The palm half of a toy robot's right fist, with the thumb closed over the fingers, faces the robot's thigh, which passes 14 mm inboard of the seam between the fist's two halves as the arm swings. From the wrist's centre on that seam, the back half has a 2 mm hole 3 mm behind and 6 mm below, the forearm's end wall lies from 0 to 1.7 mm above with an opening 10.3 mm from front to back at the seam and 4.75 mm inward, gate scars up to 0.4 mm high stand under it 6.9 mm behind, and an accessory grip 6.5 × 3.5 mm, the longer side across the seam, comes in from the front 11.4 mm below. Both halves together carry a 67 N pull, and 200,000 of this one are made each year.

The thigh sets how far the thumb may stand out. It reaches 10.5 mm from the seam and leaves about 3.5 mm.

ABS, injection moulded and parted at the seam, gives the thumb, its ball and four curled fingers in one shot. All of them are thick lumps, so each is hollowed from the seam side: the thumb by a 7.6 × 2.8 mm core, its ball to a wall of about 1.5 mm. Otherwise their faces would sink.

A 1.9 mm pin, 3 mm long with a tapered tip, enters the back half's hole. It centres the halves and leaves 0.05 mm all round for the cement, but a single round pin can't stop them turning about it, and 1° shifts the fingertips by 0.2 mm. A nest must hold both halves square while the cement sets, to keep the finger lines matched.

The half neck and flange hook over the forearm's end wall by a little over 1 mm. The front edge carries half of the accessory opening, and a 0.5 mm pocket behind the neck keeps the gate scars from lifting the fist.

The model, in build123d:

```python
"""Right fist inner."""

import math
from functools import cache
from build123d import *

OUTER, INNER = 1, -1  # the way that a left arm shell bulges along x
WALL = 1.6
DRAFT = 1.0
CEMENT = 0.05
RIB_DRAFT, SHUT_OFF = 0.6, 4  # the second is the lean of an opening where the halves of its mould shut on each other
LEAN, RIB_LEAN = math.tan(math.radians(DRAFT)), math.tan(math.radians(RIB_DRAFT))
HAND = [(-15.6, -6.5, 6, 5, 0.4, 0.4), (-13.6, -9, 8.8, 8.2, 0.5, 0.5), (-9, -10.4, 10.4, 10.2, 0.55, 0.55), (-4, -10.2, 10.2, 10, 0.45, 0.45), (0.5, -9.4, 9.4, 9, 0.3, 0.3)]
FINGER_W, FIST_L, FIST_SOCKET = 5, 18.4, (7, 4.2)
FINGERS = [(0, 8, 8.4, -8), (-0.3, 9.5, 9, -6.4), (0.2, 9.3, 8.4, -5.4), (1.2, 7.6, 6.8, -5)]  # how much shorter, depth at the back and at the palm, and where the tip lies
PEG_D = 2
FIST_NECK, FIST_FLANGE, WRIST_WALL, FIST_SOCKET_Z, FIST_PEG = (9.2, 10), 12.6, 1.7, -11.4, (3, -6)
ARM_GATE_Y, GATE_POCKET = FIST_NECK[1] / 2 + 1.9, (2.6, 1.6, 0.5)  # behind its neck, under the cuff, each fist has a pocket for the scars of the arm's gates


def block(x0, x1, y0, y1, z0, z1):
    (x0, x1), (y0, y1), (z0, z1) = sorted((x0, x1)), sorted((y0, y1)), sorted((z0, z1))
    return Solid.make_box(x1 - x0, y1 - y0, z1 - z0, Plane((x0, y0, z0)))


def beyond(point, normal):
    """All that lies on one side of a plane."""
    return Plane(point, z_dir=normal) * block(-300, 300, -300, 300, 0, 300)


def post(start, way, length, d, draft=0.0):
    """A round post of diameter d at its start, which narrows by the draft."""
    plane, end = Plane(start, z_dir=way), d / 2 - length * math.tan(math.radians(draft))
    return Solid.make_cone(d / 2, end, length, plane) if draft else Solid.make_cylinder(d / 2, length, plane)


def turned(profile, plane=Plane.XY):
    """A profile of (radius, height), revolved about the plane's normal."""
    return plane * Solid.revolve(Face(Wire.make_polygon([(r, 0, h) for r, h in profile])), 360, Axis.Z)


def tapered(plane, w, h, length, draft=DRAFT, r=0.0):
    """A w by h block on a plane, with corner radius r, which narrows by the draft."""
    with BuildPart(mode=Mode.PRIVATE) as part:
        with BuildSketch():
            RectangleRounded(w, h, r) if r else Rectangle(w, h)
        extrude(amount=length, taper=draft)
    return plane * part.part.solid()


def across_x(x, y, z, way):
    return Plane((x, y, z), x_dir=(0, 1, 0), z_dir=(way, 0, 0))


def screw_boss(plane, d, length=40):
    """A boss for a tapping screw, cored all the way; it widens from the plane toward the wall that carries it."""
    return turned([(0.4 * d, 0), (d, 0), (d + length * LEAN, length), (0.4 * d - length * RIB_LEAN, length)], plane)


def stations(rows, count):
    """Rows at even steps, on curves that pass through the given rows and never overshoot them."""
    steps = [math.hypot(b[0] - a[0], max(abs(v - u) for u, v in zip(a[1:4], b[1:4]))) for a, b in zip(rows, rows[1:])]
    rates = [[(v - u) / h for u, v in zip(a, b)] for a, b, h in zip(rows, rows[1:], steps)]
    slopes = [rates[0], *([2 * p * q / (p + q) if p * q > 0 else 0 for p, q in zip(a, b)] for a, b in zip(rates, rates[1:])), rates[-1]]
    out = []
    for i in range(count):
        s, k = i * sum(steps) / (count - 1), 0
        while k < len(steps) - 1 and s > steps[k]:
            s, k = s - steps[k], k + 1
        t, h = s / steps[k], steps[k]
        out.append([(1 + 2 * t) * (1 - t) ** 2 * a + t * (1 - t) ** 2 * h * p + t * t * (3 - 2 * t) * b + t * t * (t - 1) * h * q for a, b, p, q in zip(rows[k], rows[k + 1], slopes[k], slopes[k + 1])])
    return out


def hull(rows, inset, place, depth=1.0, count=13, past=0.4):
    """Half a lofted skin, set in by inset and running a little past its seam. place(across, deep, along) gives a point."""
    rows, wires = stations([(*r[:3], r[3] * depth, *r[4:]) for r in rows], count), []
    for k, (t, a0, a1, deep, full0, full1) in enumerate(rows):
        before, after = rows[max(k - 1, 0)], rows[min(k + 1, count - 1)]
        slopes = [way * (after[i] - before[i]) / (after[0] - before[0]) for i, way in ((1, -1), (2, 1), (3, 1))]
        mean = sum(slopes) / 3
        shift = inset * mean / math.hypot(1, mean)
        grow = [s * shift - inset * math.hypot(1, s) for s in slopes]
        a0, a1, deep = a0 - grow[0], a1 + grow[1], deep + grow[2] + past
        middle, half, poles = (a0 + a1) / 2, (a1 - a0) / 2, []
        for way, full, slope in ((-1, full0, slopes[0]), (1, full1, slopes[1])):
            rise, shoulder = 0.63 + 0.43 * full, 0.5 + 0.42 * full
            lean = 1.5 * LEAN * rise * deep * min(math.hypot(1, slope), 4)
            poles += [(middle + way * half, 0), (middle + way * (half - lean), rise * deep), (middle + way * shoulder * half, (1.6 - rise / 2) * deep)][::-way]
        points = [Vector(place(a, d - past, t + shift)) for a, d in poles]
        wires.append(Wire([Edge.make_bezier(*points), Edge.make_line(points[-1], points[0])]))
    return Solid.make_loft(wires)


def knuckle(side, y, width, z0, z1, deep, round_end, round_root, edge):
    """A rounded slice of a fist, from its seam outward."""
    with BuildPart(mode=Mode.PRIVATE) as part:
        add(tapered(across_x(-side * 2, y, (z0 + z1) / 2, side), width, z1 - z0, deep + 2, 2))
        low, high = part.faces().sort_by(Axis.X)[-1 if side > 0 else 0].edges().filter_by(Axis.Y).sort_by(Axis.Z)
        fillet(low, round_end)
        fillet([e for e in part.edges().filter_by(Axis.Y) if (e.center() - high.center()).length < 0.01], round_root)
        flanks = part.faces().sort_by(Axis.Y)
        fillet([e for f in (flanks[0], flanks[-1]) for e in f.edges() if side * e.center().X > -1.9], edge)
        add(beyond((0, 0, 0), (-side, 0, 0)), mode=Mode.SUBTRACT)
    return part.part.solid()


@cache
def hand(side, inset):
    """The back of the left hand, or its palm."""
    return hull(HAND, inset, lambda y, deep, z: (side * deep, y, z), 1 if side == OUTER else 0.8, 8) - beyond((0, 0, 0), (-side, 0, 0))


@cache
def fist_skin(side):
    """Half a left fist; the origin is the middle of the wrist and the fingers point down."""
    with BuildPart(mode=Mode.PRIVATE) as part:
        add(hand(side, 0))
        for k, (short, outer, inner, tip) in enumerate(FINGERS):
            add(knuckle(side, (k - 1.5) * FINGER_W, FINGER_W + 1.2, short - FIST_L, -7.4 if side == OUTER else tip, outer if side == OUTER else inner, 6.4, 2.3, 1.9))
        if side == INNER:
            add(knuckle(side, -6.2, 8.2, -9.6, -0.8, 9.2, 2.4, 5.6, 2.2))  # ball of the thumb
            add(knuckle(side, -3, 12, -11, -5.2, 10.5, 2.4, 2.6, 2))  # thumb
        add(beyond((0, 0, -0.1), (side * LEAN, 0, 1)), mode=Mode.SUBTRACT)
    return part.part.solid()


def shell(outside, inside):
    with BuildPart() as part:
        add(outside)
        add(inside, mode=Mode.SUBTRACT)
    return part.part


@cache
def fist_outside(side):
    with BuildPart(mode=Mode.PRIVATE) as part:
        add(fist_skin(side))
        add(tapered(across_x(0, 0, 0.8, side), FIST_NECK[1], 3.4, FIST_NECK[0] / 2, SHUT_OFF))
        add(tapered(across_x(0, 0, WRIST_WALL + 0.85, side), FIST_FLANGE, 1.5, FIST_FLANGE / 2 - 0.4))
        if side == INNER:
            add(turned([(0, 0), (PEG_D / 2 - CEMENT, 0), (PEG_D / 2 - CEMENT - 0.03, 2.7), (PEG_D / 2 - 0.35, 3), (0, 3)], across_x(0, *FIST_PEG, 1)))  # locates the halves for cementing
    return part.part.solid()


@cache
def fist_inside(side):
    with BuildPart(mode=Mode.PRIVATE) as room:
        add(hand(side, WALL))
        add(beyond((0, 0, -1.7), (side * LEAN, 0, 1)), mode=Mode.SUBTRACT)
        add(knuckle(side, 0, 16.2, -15.8, -8.6, 5.6, 4.4, 1.2, 1))
        for k, (short, outer, inner, _) in enumerate(FINGERS):
            add(knuckle(side, (k - 1.5) * FINGER_W, 3, short - FIST_L + WALL, -9, (outer if side == OUTER else inner) - WALL, 4.8, 1, 0.9))
        add(tapered(across_x(0, 0, 0.5, side), FIST_NECK[1] - 2.6, 7, FIST_NECK[0] / 2 - 1.3, SHUT_OFF))
        add(tapered(across_x(0, -10, FIST_SOCKET_Z, side), 7, FIST_SOCKET[1] + 0.2, FIST_SOCKET[0] / 2, SHUT_OFF))  # the socket's edges lean
        add(tapered(across_x(0, ARM_GATE_Y, -0.15, side), GATE_POCKET[0], 2 * GATE_POCKET[2], GATE_POCKET[1], SHUT_OFF))
        if side == INNER:
            add(tapered(across_x(0, -3.4, -8.1, side), 7.6, 2.8, 8.4, 2, 1))  # inside the thumb
            add(knuckle(side, -6.2, 5.2, -8.2, -2.3, 7.6, 1, 4, 1))  # and inside its ball
        plane = across_x(0, *FIST_PEG, side)
        add(screw_boss(plane, PEG_D / 0.8, 12) if side == OUTER else post(plane.origin, plane.z_dir, 12, PEG_D + 0.8, -RIB_DRAFT), mode=Mode.SUBTRACT)
    return Compound(room.part.solids())


@cache
def make_left_fist_inner():
    return shell(fist_outside(INNER), fist_inside(INNER))


piece = make_left_fist_inner()

with BuildPart() as part:
    add(piece)
    mirror(about=Plane.YZ, mode=Mode.REPLACE)

result = part.part
```
